- Carries the operator's console of a load balancer. Datum: the shelf's middle, X away from the machine's centre.
- Below: a steel post, 70 (X) x 30 (Y), centred at y = 70. It is the only support.
- Above: the console's sheet floor, 157 x 160, held by four M6 screws at x = ±45, y = ±68.
- A stack of valves stands on that floor; its two M5 screws come down at x = -18, y = -5 and 35.
- Hoses pass through a 36 grommet in the floor at x = -13, y = -50.
- Load: 400 N on either handle, down or sideways. The handles lie 120 to each side of the middle and reach 200 above the shelf.
- One per machine, 60 a year.

The post stands at one edge, so the shelf is a cantilever, and the far handle loads it most. From that handle to the post's near edge is 120 + 55 = 175, which makes 70 N m; a sideways push at the handle's top makes 400 x 0.2 = 80 N m. The post holds only 70 of the plate's 140, so I count a section 70 wide and 8 thick there: it sees 107 MPa, under a third of the yield strength of S355. At the hose opening, where 96 of width remains, even the full 80 N m would give only 78 MPa.

The 8 also gives M6 and M5 enough thread in the plate itself, so no nuts have to be held under the console. S355 welds to the post.

I make it 170 along Y, to cover the post out to y = 85, and 140 along X, which stays under the console's floor. The hose opening is 44, wider than the grommet by 4 all round, so that its lower end lies free.

Outline and opening are laser-cut; the six threads are drilled and tapped in a jig.

CAD program (build123d, mm):

```python
"""Console shelf."""

import math
from collections import namedtuple
from build123d import *

LEAD_IN = 0.5
CONSOLE = [(340, 54), (497, 54), (532, 235), (500, 296), (340, 296)]
CONSOLE_Y = 130
CONSOLE_FOOT_X = 418
SHELF = (140, 170, 8)
CONSOLE_DISTRIBUTOR = (400, 145)
UP = (0, 0, 1)
DOWN = (0, 0, -1)
G14, G12 = 13.16, 20.96  # G1/4 and G1/2, ISO 228
PITCH = {4: 0.7, 5: 0.8, 6: 1, 8: 1.25, 10: 1.5, 12: 1.75, 16: 2, 20: 2.5, 24: 3, G14: 1.337, G12: 1.814}
Drilling = namedtuple("Drilling", "at along d depth through pitch run reamed head sunk point", defaults=(True, 0, 0, False, 0, 0, 0))


def tapped(points, along, m, depth, through=False, pitch=0, run=0, point=0):
    """run: how deep the core drill goes."""
    pitch = pitch or PITCH[m]
    return [Drilling(tuple(p), tuple(along), m, depth, through, pitch, run or depth + (0 if through else 3 * pitch), point=point) for p in points]


def core(hole):
    return {G14: 11.8, G12: 19}.get(hole.d, round(hole.d - hole.pitch, 1))


def drill(*lists):
    """Cuts the holes into the part that is being built."""
    cutters = []
    for hole in (h for holes in lists for h in holes):
        mouth, r = Plane(hole.at, z_dir=hole.along), hole.d / 2
        steps = [(r, 0), (r, hole.depth)]
        if hole.sunk:
            steps = [(hole.head / 2, 0), (hole.head / 2, hole.sunk), (r, hole.sunk), (r, hole.depth)]
        elif hole.head:
            steps = [(hole.head / 2, 0), (r, hole.head / 2 - r), (r, hole.depth)]
        elif hole.reamed:
            steps = [(r + LEAD_IN, 0), (r, LEAD_IN), (r, hole.depth)]
            steps += [(r - 0.2, hole.depth)] * bool(hole.point)
        elif hole.run > hole.depth:
            steps += [(core(hole) / 2, hole.depth), (core(hole) / 2, hole.run)]
        if hole.point:
            tip = r / 2 * hole.reamed
            steps.append((tip, steps[-1][1] + (steps[-1][0] - tip) / math.tan(math.radians(hole.point / 2))))
        section = Wire.make_polygon([(x, 0, z) for x, z in [(0, steps[0][1]), *steps, *[(0, steps[-1][1])] * bool(steps[-1][0])]])
        cutters.append(mouth * Solid.revolve(Face(section), 360, Axis.Z))
    if cutters:
        add(cutters, mode=Mode.SUBTRACT)


def at_z(points, z):
    return [(x, y, z) for x, y in points]


def corners(x, y):
    return [(x, y), (-x, y), (-x, -y), (x, -y)]


def punch(points, d):
    """Round holes in the sketch that is being built."""
    with Locations(*[tuple(p[:2]) for p in points]):
        Circle(d / 2, mode=Mode.SUBTRACT)


def plate(blank, thickness, *holes):
    with BuildPart() as part:
        extrude(blank, amount=thickness, dir=UP)
        drill(*holes)
    return part.part


DISTRIBUTOR_SCREWS = [(-20, 0), (20, 0)]
SHELF_TAPS = tapped(at_z(corners(45, 68), SHELF[2]), DOWN, 6, SHELF[2], True)
SHELF_DISTRIBUTOR_TAPS = tapped([(CONSOLE_DISTRIBUTOR[0] - CONSOLE_FOOT_X, CONSOLE_DISTRIBUTOR[1] - CONSOLE_Y + x, SHELF[2]) for x, _ in DISTRIBUTOR_SCREWS], DOWN, 5, SHELF[2], True)
CONSOLE_HOSES = (-50, 65, 36)  # across, along, diameter


def flat_console_shelf():
    with BuildSketch() as sketch:
        RectangleRounded(SHELF[0], SHELF[1], 6)
        punch([(CONSOLE[0][0] + CONSOLE_HOSES[1] - CONSOLE_FOOT_X, CONSOLE_HOSES[0])], CONSOLE_HOSES[2] + 8)
    return sketch.sketch


result = plate(flat_console_shelf(), SHELF[2], SHELF_TAPS, SHELF_DISTRIBUTOR_TAPS)
```
